At the rear of an elbow motor's shaft, one piece must squeeze the brake's springs and carry the glass encoder disc. It turns at up to 3,030 rpm. All heights are from the brake wheel's outer face.

- Shaft: 14 mm across up to a shoulder at 5 mm, then a relief groove 11.2 mm across up to 6.2 mm, then thread M12 × 0.5 up to 8.5 mm.
- Five disc springs, 25.7 × 14.3 × 0.4, nested the same way on the wheel: 2.5 mm high when free. They must be pressed by 0.35 mm, where they push back with 315 N, whatever the tightening torque.
- Encoder disc: 20 mm bore, 32 mm outside, 0.6 mm thick, on a shim ring 20 × 22 × 0.2 whose underside lies at 4.8 mm.
- A separate ring begins at 9.2 mm; stay clear of it. It slips off once its set screw is undone.
- The encoder's fork straddles the disc's rim, with 0.5 mm to spare above and below the glass. It can be unscrewed and drawn outward.
- Removable for brake service without touching the glass.
- 600 a year.

The springs' travel sets the brake's slip torque, so it must come from machined lengths and not from the fitter's hand. The hub therefore screws down until an internal step meets the shaft's shoulder at 5 mm. Its lower face then stands at 2.15 mm, exactly 0.35 mm into the springs' free height.

It is turned from C45, which bears the springs' edges and the fine thread. A 14 mm bore below the step centres it on the plain shaft, because a thread alone would let the disc run out.

The lower flange is 22 mm across, wide enough for the springs' inner edges, and its upper face at 4.8 mm carries the shim. A 19.95 mm collar fits the disc's bore with room for adhesive.

The thread is 3.5 mm long, of which 2.3 mm engages the shaft's beyond its groove, and ends at 8.5 mm, 0.7 mm short of the next ring. Two 2 mm holes in the end face take a pin spanner, clear of the glass. The fork and the ring must come off before the hub is unscrewed, or the glass strikes the fork.

The part in CadQuery (millimetres):

```python
"""Medium encoder hub. Heights start at the bearing carrier's face, 3 mm below the brake wheel's outer face."""

import cadquery as cq

tail, nut = 14, 12  # shaft
clutch = (25.7, 14.3, 0.4, 0.9)  # disc springs: outside, inside, sheet, free height
clutch_travel = 0.35
hub_r = 11  # the springs' seat
clutch_discs = 5  # 315 N, slips at 0.7 N m
BOND = 0.05
STAR_TOP, DISC_SEAT, HUB_SEAT, HUB_TOP = 3, 7.8, 8, 11.5  # heights over the carrier: brake wheel, encoder shim, the hub's shoulder, shaft's end
HUB_COLLAR = 3
SPANNER_HOLE = (2, 2.5)
hub_z = STAR_TOP + clutch[3] + (clutch_discs - 1) * clutch[2] - clutch_travel  # over the carrier

r, collar = tail / 2, tail / 2 + HUB_COLLAR - BOND / 2
hub_profile = [
    (r, hub_z), (hub_r, hub_z), (hub_r, DISC_SEAT), (collar, DISC_SEAT),
    (collar, HUB_TOP), (nut / 2, HUB_TOP), (nut / 2, HUB_SEAT), (r, HUB_SEAT),
]
spanner_r = (nut + tail) / 4 + HUB_COLLAR / 2

hub = (
    cq.Workplane("XZ")
    .polyline(hub_profile).close()
    .revolve(360, (0, 0), (0, 1))
    .faces("<Z").edges(cq.selectors.RadiusNthSelector(0)).chamfer(0.1)
    .faces("<Z").edges(cq.selectors.RadiusNthSelector(-1)).chamfer(0.3)
    .faces(">Z").edges(cq.selectors.RadiusNthSelector(-1)).chamfer(0.3)
)
hub = (
    hub.faces(">Z").workplane(origin=(0, 0, HUB_TOP))
    .pushPoints([(spanner_r, 0), (-spanner_r, 0)])
    .hole(*SPANNER_HOLE)
)

result = hub
```
